Two of these per tool, 100,000 a year, grip the mandrel of a blind rivet and pull until it breaks. They sit facing each other in an oiled steel cone of 28° included angle, 6.4 mm across at its front end and 11 mm at its rear, 9.2 mm further back. Drawing the cone rearward must close them on mandrels of 1.8 to 3 mm. In front, a blunt cone of 120° included angle with a 4 mm tip pushes in to spread them. Behind, a pusher with another 120° cone, 4.4 mm at its tip, presses them forward with 22 to 27 N. There is room for a length of about 15 mm. The proof pull is 8 kN for the pair, several hundred rivets may be set in a day, and grit gets in.

Small teeth on a curved face would be slow to cut 100,000 times, so the jaw is metal injection moulded in 16MnCr5, with one core forming flat face, end bevels and teeth. It is case hardened against wear, and its back is ground to fit the cone.

The back rises at 14° from a 2.6 mm radius at the tip to 4.3 mm, then runs on straight; the whole jaw is 13 mm long. Shut face to face, a pair leaves 1.5 mm between the teeth, so the thinnest mandrel is gripped before the faces meet.

There are 16 saw teeth, 0.6 mm apart and 0.25 mm deep. Their steep flanks look rearward, so they dig in as the jaw pulls. At proof load each takes about 8000/32 = 250 N. Both ends are bevelled at 30° to match the two spreading cones.

The part in FreeCAD (millimetres):

```python
"""Jaw."""

from math import radians, tan
import FreeCAD as App
import Part
from FreeCAD import Vector


def slope(angle):
    return tan(radians(angle))


CONE = 14
BEVEL = 30
JAW_LENGTH, JAW_R, JAW_TIP_R, JAW_LAND = 13, 4.3, 2.6, 0.3
JAW_GAP, BITE_R, TOOTH_PITCH, TOOTH_DEPTH, TEETH = 1.5, 1.6, 0.6, 0.25, 16  # for mandrels of 1.8 to 3
JAW_BACK = [(JAW_TIP_R, 0), (JAW_R, (JAW_R - JAW_TIP_R) / slope(CONE)), (JAW_R, JAW_LENGTH)]


def turned(*section):
    # drawn on the -X side, which keeps the seam off the jaw
    points = [Vector(-r, 0, z) for r, z in section]
    face = Part.Face(Part.makePolygon(points + points[:1]))
    return face.revolve(Vector(0, 0, 0), Vector(0, 0, 1), 360)


stock = 0

tip, heel, root = JAW_TIP_R - JAW_LAND, JAW_R - JAW_LAND, BITE_R + TOOTH_DEPTH
pitches = [k * TOOTH_PITCH for k in range(2, TEETH + 3)]
teeth = [point for z in pitches for point in ((BITE_R, z - TOOTH_PITCH / 5), (root, z))][1:]

# one half, with the bevels by which nosepiece and pusher spread it
outline = [
    Vector(x, -2 * JAW_R, z)
    for x, z in [
        (0, tip * slope(BEVEL)),
        (2 * tip, -tip * slope(BEVEL)),
        (2 * heel, JAW_LENGTH + heel * slope(BEVEL)),
        (0, JAW_LENGTH - heel * slope(BEVEL)),
    ]
]
half = Part.Face(Part.makePolygon(outline + outline[:1])).extrude(Vector(0, 4 * JAW_R, 0))

# saw teeth, steep toward the rear
bite = turned((0, 0), (root, 0), *teeth, (root, JAW_LENGTH), (0, JAW_LENGTH))

jaw = (
    turned((0, 0), *[(r + stock, z) for r, z in JAW_BACK], (0, JAW_LENGTH))
    .common(half)
    .cut(bite.translated(Vector(JAW_GAP / 2 - BITE_R, 0, 0)))
)

result = jaw
Part.show(result)
```
